Thirty propellers a year are needed for a ducted underwater thruster that makes about 30 N at 3,500 rpm, turning clockwise seen from its tail; the motor gives 0.25 N m, and 0.38 at peak. Measured along the axis from the rotor's flat rear end, the rotor is 35 mm across and reaches 23 mm forward, and the fixed motor base, 40 across, begins 26 mm forward. A fixed tail cone of 40 mm begins 4 mm to the rear; its front is hollow, 32 mm across and 7 mm deep before it narrows, which leaves room for screw heads. The duct's throat is 78 mm across from 30 to 5.5 mm forward. The rotor's end has two M3 threads 10 mm either side of the axis, and four 4 mm water passages at radius 7.5, midway between the lines through the screws and square to them, which must stay open.

The rotor sits where a propeller's hub would be, so the hub is a cup over it: 35.3 mm inside, 40 outside, flush with the fixed parts before and behind, and 1 mm clear of each. Its 3 mm floor is held by the two M3 screws and repeats the four water passages.

Three blades reach 76 mm across, which leaves 1 mm to the throat. They twist 70° over a rise of 14 mm, right-handed, a pitch of 72 mm. At 3,500 rpm that is 4.2 m/s.

A blade is about 2.9 mm thick at its root and 1.7 at its tip. A third of the thrust, 10 N acting 10 mm out from the root, bends a section 28 x 2.9 mm: 100 / 39 = 2.6 MPa, little for ASA.

It is printed solid on the cup's floor, with supports under the blades.

The part in FreeCAD (millimetres):

```python
"""Right propeller. z runs toward the tail, and the rotor's flat rear end lies at z = 64."""

from math import cos, radians, sin
import FreeCAD as App
import Part
from FreeCAD import Vector

SIDES = (-1, 1)
CLEAR = {2: 2.4, 2.2: 2.6, 2.9: 3.4, 3: 3.4, 3.5: 4, 4: 4.5, 5: 5.5}  # clearance holes, by screw
HUB_R = 20
PROPELLER_R = 38
BASE_END = 38
BLADES, BLADE_Z, BLADE_RISE, BLADE_TWIST, BLADE_W, BLADE_TRIM = 3, 44, 14, 70, 5.8, 2.6  # a pitch of 72
RING_D = 35
ROTOR_END = 64
PROPELLER_END = 67
ROTOR_SCREW_R = 10
FLUSH_D = 4
ROTOR_FLUSH_R = 7.5


def polar(r, angle):
    return r * cos(radians(angle)), r * sin(radians(angle))


ROTOR_FLUSH = [polar(ROTOR_FLUSH_R, 45 + 90 * k) for k in range(4)]
Z_AXIS = Vector(0, 0, 1)
hand = 1

a = Vector(HUB_R - 1.5, -BLADE_W / 2, BLADE_Z)
b = Vector(PROPELLER_R - 0.1, -BLADE_W / 2, BLADE_Z)
tip = Vector(PROPELLER_R, 0, BLADE_Z)
c = Vector(PROPELLER_R - 0.1, BLADE_W / 2, BLADE_Z)
d = Vector(HUB_R - 1.5, BLADE_W / 2, BLADE_Z)
section = Part.Wire([
    Part.makeLine(a, b),
    Part.Arc(b, tip, c).toShape(),
    Part.makeLine(c, d),
    Part.makeLine(d, a),
])

# The section climbs the axis and turns with the helix
spine = Part.Wire([Part.makeLine(Vector(0, 0, BLADE_Z), Vector(0, 0, BLADE_Z + BLADE_RISE))])
helix = Part.makeHelix(360 / BLADE_TWIST * BLADE_RISE, BLADE_RISE, 1)
helix.translate(Vector(0, 0, BLADE_Z))
sweep = Part.BRepOffsetAPI.MakePipeShell(spine)
sweep.setAuxiliarySpine(helix, False, 0)
sweep.add(section)
sweep.build()
sweep.makeSolid()
blade = sweep.shape()

for angle, side in ((0, -hand), (hand * BLADE_TWIST, hand)):  # both edges are blunted
    trim = Part.makeBox(100, 50, BLADE_RISE + 2, Vector(-50, BLADE_W / 2 - BLADE_TRIM, BLADE_Z - 1))
    trim.rotate(Vector(0, 0, 0), Z_AXIS, angle + side * 90 - 90)
    blade = blade.cut(trim)

hub = Part.makeCylinder(HUB_R, PROPELLER_END - BASE_END - 1, Vector(0, 0, BASE_END + 1))
hub = hub.cut(Part.makeCylinder(RING_D / 2 + 0.15, ROTOR_END - BASE_END, Vector(0, 0, BASE_END)))
blades = [
    blade.rotated(Vector(0, 0, 0), Z_AXIS, k * 360 / BLADES + 30 - hand * BLADE_TWIST / 2)
    for k in range(BLADES)
]
part = hub.multiFuse(blades).removeSplitter()

holes = [Part.makeCylinder(CLEAR[3] / 2, PROPELLER_END + 1, Vector(s * ROTOR_SCREW_R, 0, 0)) for s in SIDES]
holes += [Part.makeCylinder(FLUSH_D / 2, PROPELLER_END + 1, Vector(x, y, 0)) for x, y in ROTOR_FLUSH]

result = part.cut(holes)
Part.show(result)
```
